The fork holds a trailing nose wheel of a robotic mower and swivels endlessly in wet grass and grit. Measure from the ground, z = 0, and from the swivel axis. The wheel is 64 mm in diameter and 26 mm wide over its hub, on a 6 mm axle at z = 32, 18 mm behind the axis. A 7.8 mm steel stem is pressed in along the axis, with its 12 mm head below, 2.4 mm high and chamfered by 0.4 mm. Above, the fork bears on a bush flange of 15 mm diameter at z = 79. A coil spring, 16.7 mm inside and 18.5 outside, presses it down from the chassis floor at z = 85. The cutter guard passes 54 mm from the axis. The wheel carries 13 N; allow 65 N sideways at the ground for knocks. Two per mower make 40,000 a year.

Side knocks load the stem's seat hardest. The seat is 13.5 mm long, so 65 N at the ground, 72 mm below its middle, presses with 6 x 4700 / (7.8 x 13.5²) = 20 MPa. PA6-GF30 takes that even when wet.

The seat is drilled to 7.75 mm after moulding, for an even press fit along its length. The 15 mm boss round it stands up inside the spring and meets the bush flange directly, so the spring carries no more than its own force and the flange takes the rest of the wheel's load.

The legs are 4.1 mm thick at the axle and 4.8 mm at the crown. They widen from 13 mm at the foot to 39 mm at the top, where the bending is greatest. The crown clears the wheel by 5 mm, and the boss below it by about 3 mm. The stem's head, under the boss, comes nearest: it clears the wheel by about 1.5 mm. The legs draw straight from the mould, and two slides form the axle bores.

The part in CadQuery (millimetres):

```python
"""Caster fork. The swivel is the z axis; the wheel trails toward +y.

The ground under the caster wheel lies at z = 7 here (PLATE_TOP), so each height is 7 more than in the brief.
"""

import math
import cadquery as cq

PIN_DRAFT = 0.6
PLATE_TOP = 7
CASTER_R = 32
CASTER_WIDE = 26
TRAIL = 18
CASTER_Z = PLATE_TOP + CASTER_R
FORK_ZS = (72.5, 76, 79.5, 86)


def tan(degrees):
    return math.tan(math.radians(degrees))


STEM_HOLE = 7.75
FORK_IN = CASTER_WIDE / 2 + 0.6
FORK_OUT = CASTER_WIDE / 2 + 4.6
AXLE_D = 6

low, crown, seat, top = FORK_ZS

# Side view of a leg
leg = (
    cq.Workplane("YZ")
    .polyline([(TRAIL - 5, CASTER_Z - 8), (TRAIL + 8, CASTER_Z - 8), (TRAIL + 9, crown), (-12, crown)])
    .close()
    .extrude(30)
    .edges(cq.selectors.NearestToPointSelector((15, TRAIL - 5, CASTER_Z - 8)))
    .fillet(6)
    .edges(cq.selectors.NearestToPointSelector((15, TRAIL + 8, CASTER_Z - 8)))
    .fillet(7)
)

# Front view of a leg, thinner toward the ground
foot = CASTER_Z - 10
slant = (crown - foot) * tan(0.55)
wall = (
    cq.Workplane("XZ", origin=(0, 50, 0))
    .polyline([
        (FORK_IN - 0.4, crown),
        (FORK_IN - 0.4 + slant, foot),
        (FORK_OUT + 0.4 - slant, foot),
        (FORK_OUT + 0.4, crown),
    ])
    .close()
    .extrude(100)
)
leg = leg.intersect(wall)

plate = (
    cq.Workplane("XY", origin=(0, (TRAIL + 9 - 12) / 2, crown))
    .rect(2 * FORK_OUT + 0.8, TRAIL + 9 + 12)
    .extrude(seat - crown, taper=10)
)

# Stem boss, widest at the crown
stem = (
    cq.Workplane("XZ")
    .polyline([
        (0, low),
        (15 / 2 - (crown - low) * tan(1), low),
        (15 / 2, crown),
        (15 / 2 - (top - crown) * tan(1), top),
        (0, top),
    ])
    .close()
    .revolve(360, (0, 0, 0), (0, 1, 0))
)

# Rib under the crown, from leg to leg
rib_low, rib_top = low + 0.3, crown + 1
rib_edge = 2.4 / 2 - (rib_top - rib_low) * tan(PIN_DRAFT)
rib = (
    cq.Workplane("YZ", origin=(-FORK_IN - 1, 0, 0))
    .polyline([(-2.4 / 2, rib_top), (-rib_edge, rib_low), (rib_edge, rib_low), (2.4 / 2, rib_top)])
    .close()
    .extrude(2 * (FORK_IN + 1))
)

bore = cq.Workplane("XY", origin=(0, 0, low)).circle(STEM_HOLE / 2).extrude(top - low)

fork = plate.union(leg).union(leg.mirror("YZ", (0, 0, 0))).union(stem).union(rib).cut(bore)

# Axle bores, wider toward the outside
for side in (1, -1):
    fork = fork.cut(
        cq.Workplane(
            obj=cq.Solid.makeCone(
                (AXLE_D + 0.1) / 2,
                (AXLE_D + 0.1) / 2 + 50 * tan(PIN_DRAFT),
                50,
                cq.Vector(side * (FORK_IN - 0.5), TRAIL, CASTER_Z),
                cq.Vector(side, 0, 0),
            )
        )
    )

result = fork
```
